Two thin mains wires run down the right side of a 380 V breaker and must be held against its side wall, away from a bare-tailed copper coil, before the cover goes on. Measured from the panel and the breaker's lower end, the wires need holding at 118 and 139 mm up, between 38 and 46 mm out, but the base's wall ends 36 mm out. The coil comes within 4.1 mm of the wall; a 10 mm bush, 143 mm up and 28 mm out, ends 0.5 mm from it; the wall's foot is rounded up to 5 mm out, and a cover rib 123.5 mm up begins 49 mm out. The air is dry, -5 to 40 °C, and 100,000 pieces are needed a year.

The wires have to be fixed at a height where the base has no wall, so this piece extends the wall upward. It is die cut from 1 mm vulcanised fibre, which insulates, takes glue and leaves about 3 mm beside the coil for the wires.

Its lower part, 20 mm wide, is glued to the base's wall from 5 mm out, just above the rounded foot, up to the rim. The sheet then stands 12 mm above the rim and stops 1 mm short of the cover's rib.

Near the rim it widens to 30 mm, from 114 to 144 mm up, to reach the second holding point. That wider part starts 35 mm out, 2 mm above the bush. A plain rectangle would run into the bush, which leaves only 0.5 mm at the wall.

The part in build123d (millimetres):

```python
"""Barrier. Y runs up the breaker from 114 mm above its lower end, Z out from the base's rim, 36 mm off the panel; the face at X = 0 is glued to the wall."""

from build123d import *

CUT = Mode.SUBTRACT
FIBRE = 1


def outline(corners, r, holes=()):
    """A blank through corners (u, v) of radius r, or (u, v, own radius), less holes (centre, d)."""
    corners = [(c.X, c.Y) if isinstance(c, Vector) else c for c in corners]
    with BuildSketch() as blank:
        with BuildLine():
            FilletPolyline([c[:2] for c in corners], radius=[(*c, r)[2] for c in corners], close=True)
        make_face()
        for at, d in holes:
            with Locations(at):
                Circle(d / 2, mode=CUT)
    return blank.sketch


def plates(blank, starts, t, origin=Vector(), mode=Mode.ADD):
    """A side-view blank, t thick along X from each start, with its origin on the X axis."""
    extrude([(Plane.YZ.offset(x) * Pos(-origin) * blank).face() for x in starts], t, (1, 0, 0), mode=mode)


with BuildPart() as barrier:
    plates(outline([(0, -31), (20, -31), (20, -1), (30, -1), (30, 12), (0, 12)], 0.6), [-FIBRE], FIBRE)

result = barrier.part
```
